- Carries the boards and cables of a 24-port shielded patch panel and forms most of its screen; 20,000 a year, indoors.
- Datum: bottom front edge of the panel's face, at mid-width; y rearward, z up.
- Faceplate: room 436.2 mm wide, from y 1.5 and z 1.5; 3.2 mm rivets through the sides at y 13, z 11 and 32.65.
- Jacks: three groups, 128.6 x 16.3 mm, centred at x -137, 0, 137, z 21. Spring tabs on top of their shields press up against an edge at z 29.9, just behind the faceplate.
- Boards: underside z 11.5, rear edge y 73, on 10 mm clinched standoffs (4.2 mm shank) at x -48.3, 0, 48.3 from each group's middle, y 24 and 50.
- Cables: one behind each port (16.1 mm pitch), up to 8.5 mm across; wires enter their terminals at z 22. Every two share an M3 clamp screw at y 86. Each is tied and may be pulled down with 50 N.
- Earth lead: M4 screw at x -203, y 86.
- Cover: underside z 40.75, rear wall at y 96, its lower edge between the cables at z 17.8, M3 screws at x ±209.7, z 9. It slides in forwards, its spring tongues needing a surface at z 40.15.

Cover, faceplate, jack shields and cable clamps all have to make contact with this piece, so it is bare galvanised steel, 1.2 mm thick, blanked in a die and folded on the brake. That thickness holds little more than two M3 threads, hence holes for clinched nuts.

The floor steps up behind the boards to a shelf at z 17. A 7.5 mm cable resting there has its middle at 20.75 mm, nearly level with the terminals.

Behind the shelf stands a finger for each cable, with a 9.5 mm neck and a 13.5 mm head that keeps the tie on. A cable pulled down with 50 N bears on the head's rear edge, 10 mm from the neck's root, and gives 219 MPa in the neck. Such sheet usually yields at 250 MPa or more, but the plain forming grades don't guarantee it, so the order must ask for that.

The side walls end at z 40.75, so the cover rides on them. The front lip lies at 40.15 for the tongues, and its edge slopes down at 20 degrees to lead them in. Pips 1.6 mm high between the cables touch the cover's rear wall. The windows, 130.4 x 17.8 mm, clear each group of jacks by 0.9 mm at its ends; their upper edges, at z 29.9, meet the shields' tabs.

The part in CadQuery (millimetres):

```python
"""Tray."""

from math import copysign, radians, tan
import cadquery as cq

PANEL_H = 43.65
FACE_T, BEND_R = 1.5, 1.2
FLANGE_D, BODY_W = 20, 440
TAB_W = 14
RIVET_HOLE = 3.3
RIVET_Y = FLANGE_D - TAB_W / 2
RIVET_Z = 11
RIVET_ZS = (RIVET_Z, PANEL_H - RIVET_Z)
PAD_H = 0.4
PAD_X = BODY_W / 2 - PAD_H
BANK_PITCH, PORT_PITCH, PORTS = 137, 16.1, 8
WINDOW_W, WINDOW_H, WINDOW_Z, WINDOW_R = 129.8, 17.2, 21, 0.5
BANKS = [-BANK_PITCH, 0, BANK_PITCH]
BANK_PORTS = [(i - (PORTS - 1) / 2) * PORT_PITCH for i in range(PORTS)]
PORT_XS = [bank + x for bank in BANKS for x in BANK_PORTS]
TRAY_T, RISER_Y, SHELF_Z, SHELF_END, SHELF_HALF = 1.2, 77.5, 17, 107.5, 201.5
TRAY_HALF = PAD_X - FACE_T - TRAY_T - BEND_R  # to where the side walls' bends begin
LIP_D, LIP_TOP, RAMP_L, RAMP_ANGLE = 15.2, 40.15, 4.4, 20  # the lip's edge is turned down to lead the cover in
WALL_YS, WALL_TOP, WING_END, WING_FOOT, WINDOW_PLAY = (4.5, 74), 40.75, 94, 5.5, 0.3  # the cover rides on the side walls
TIE_STEM, TIE_HEAD, TIE_HEAD_L, TIE_END = 9.5, 13.5, 3.5, 117.5  # the ties lie behind the cover's whole draw
LUG_W, LUG_Y, LUG_FOOT, LUG_SCREW_Z, LUG_RELIEF = 12, 96, 3, 9, 1.5
LUG_X, LUG_ROOT = TRAY_HALF - LUG_W / 2, LUG_Y - BEND_R - TRAY_T
CLAMP_Y, EARTH_AT = 86, (-203, 86)
CLAMP_XS = [x + PORT_PITCH / 2 for x in PORT_XS[::2]]
M3_SHANK = 4.2
M4_SHANK = 5.4
CORNER_R = 2
TOOTH_Z = SHELF_Z + 0.8
DIMPLE_D = 2
PIP_H = 1.6
PIPS = [((a + b) / 2, LUG_Y - DIMPLE_D / 2 - (SHELF_Z + PIP_H - TOOTH_Z)) for a, b in zip(PORT_XS, PORT_XS[1:])]
STANDOFF_D = 4.2
SCREW_YS = (24, 50)
BOARD_SCREWS = [(i * PORT_PITCH, y) for i in (-3, 0, 3) for y in SCREW_YS]
STANDOFFS = [(bank + x, y) for bank in BANKS for x, y in BOARD_SCREWS]
TRAY_MID, LIP_MID, SHELF_MID = FACE_T + TRAY_T / 2, LIP_TOP - TRAY_T / 2, SHELF_Z - TRAY_T / 2
TRAY_LINE = [(LIP_D + RAMP_L, LIP_MID - RAMP_L * tan(radians(RAMP_ANGLE))), (LIP_D, LIP_MID), (TRAY_MID, LIP_MID), (TRAY_MID, TRAY_MID),
             (RISER_Y, TRAY_MID), (RISER_Y, SHELF_MID), (LUG_ROOT - LUG_RELIEF, SHELF_MID)]
WALL_MID = TRAY_HALF + BEND_R + TRAY_T / 2
WALL_LINE = [(-WALL_MID, WALL_TOP), (-WALL_MID, TRAY_MID), (WALL_MID, TRAY_MID), (WALL_MID, WALL_TOP)]
LUG_LINE = [TRAY_LINE[-1], (LUG_Y - TRAY_T / 2, SHELF_MID), (LUG_Y - TRAY_T / 2, LUG_FOOT)]


def bent(work, line, t, r):
    """Section of a sheet t thick along its mid-line, with inside radius r at the bends."""
    half = t / 2
    for back, path in enumerate((line, line[::-1])):  # out along one face of the sheet, back along the other
        points = [cq.Vector(*p) for p in path]
        runs = [(b - a).normalized() for a, b in zip(points, points[1:])]
        sides = [cq.Vector(-run.y, run.x) for run in runs]
        start = points[0] + sides[0] * half
        work = work.lineTo(start.x, start.y) if back else work.moveTo(start.x, start.y)
        for corner, a, b, m, n in zip(points[1:], runs, runs[1:], sides, sides[1:]):
            setback = (r + half) * tan(a.getAngle(b) / 2)
            turn = copysign(r + half, a.cross(b).z)
            centre = corner - a * setback + m * turn
            begin = corner - a * setback + m * half
            middle = centre + (m + n).normalized() * (half - turn)
            end = corner + b * setback + n * half
            work = work.lineTo(begin.x, begin.y).threePointArc((middle.x, middle.y), (end.x, end.y))
        stop = points[-1] + sides[-1] * half
        work = work.lineTo(stop.x, stop.y)
    return work.close()


def across(y):
    """The upright plane at depth y; its x and y are the product's x and z, and it faces the front."""
    return cq.Workplane("XZ", origin=(0, y, 0))


def level(z):
    """The level plane at height z."""
    return cq.Workplane("XY", origin=(0, 0, z))


tray = bent(cq.Workplane("YZ", origin=(-TRAY_HALF, 0, 0)), TRAY_LINE, TRAY_T, BEND_R).extrude(2 * TRAY_HALF)
tray = tray.union(bent(across(WALL_YS[1]), WALL_LINE, TRAY_T, BEND_R).extrude(WALL_YS[1] - WALL_YS[0]))
for x in (-WALL_MID, WALL_MID):  # the walls run on beside the shelf
    tray = tray.union(
        cq.Workplane("XY", origin=(x, WALL_YS[1], WING_FOOT))
        .box(TRAY_T, WING_END - WALL_YS[1], WALL_TOP - WING_FOOT, centered=(True, False, False))
    )
tray = tray.edges("|X and (>Z or >Y)").fillet(CORNER_R)

for x in (-LUG_X, LUG_X):
    tray = tray.union(
        bent(cq.Workplane("YZ", origin=(x - LUG_W / 2, 0, 0)), LUG_LINE, TRAY_T, BEND_R)
        .extrude(LUG_W)
        .edges("|Y and <Z")
        .fillet(CORNER_R)
    )

# the shelf behind the cover, and its tie fingers
shelf = (
    cq.Workplane("XY", origin=(0, LUG_ROOT - LUG_RELIEF, SHELF_Z - TRAY_T))
    .box(2 * SHELF_HALF, SHELF_END - LUG_ROOT + LUG_RELIEF, TRAY_T, centered=(True, False, False))
)
stems = (
    level(SHELF_Z)
    .pushPoints([(x, (SHELF_END + TIE_END) / 2) for x in PORT_XS])
    .rect(TIE_STEM, TIE_END - SHELF_END)
    .extrude(-TRAY_T)
)
heads = (
    level(SHELF_Z)
    .pushPoints([(x, TIE_END - TIE_HEAD_L / 2) for x in PORT_XS])
    .rect(TIE_HEAD, TIE_HEAD_L)
    .extrude(-TRAY_T)
    .edges("|Z")
    .fillet(TRAY_T)
)
tray = tray.union(shelf).union(stems).union(heads)

# round bosses, embossed from the sheet
pip = cq.Solid.makeCone(DIMPLE_D / 2 + PIP_H, DIMPLE_D / 2, PIP_H)
pips = level(SHELF_Z).pushPoints(PIPS).eachpoint(lambda place: pip.moved(place), True)
tray = tray.union(pips).cut(pips.translate((0, 0, -TRAY_T)))

windows = (
    across(FACE_T + TRAY_T)
    .pushPoints([(x, WINDOW_Z) for x in BANKS])
    .rect(WINDOW_W + 2 * WINDOW_PLAY, WINDOW_H + 2 * WINDOW_PLAY)
    .extrude(TRAY_T)
    .edges("|Y")
    .fillet(WINDOW_R)
)
standoffs = level(FACE_T).pushPoints(STANDOFFS).circle(STANDOFF_D / 2).extrude(TRAY_T)
rivets = (
    cq.Workplane("YZ", origin=(-BODY_W / 2, 0, 0))
    .pushPoints([(RIVET_Y, z) for z in RIVET_ZS])
    .circle(RIVET_HOLE / 2)
    .extrude(BODY_W)
)
clamps = level(SHELF_Z).pushPoints([(x, CLAMP_Y) for x in CLAMP_XS]).circle(M3_SHANK / 2).extrude(-TRAY_T)
lug_screws = across(LUG_Y).pushPoints([(x, LUG_SCREW_Z) for x in (-LUG_X, LUG_X)]).circle(M3_SHANK / 2).extrude(TRAY_T)
earth = level(SHELF_Z).pushPoints([EARTH_AT]).circle(M4_SHANK / 2).extrude(-TRAY_T)
for holes in (windows, standoffs, rivets, clamps, lug_screws, earth):
    tray = tray.cut(holes)

result = tray
```
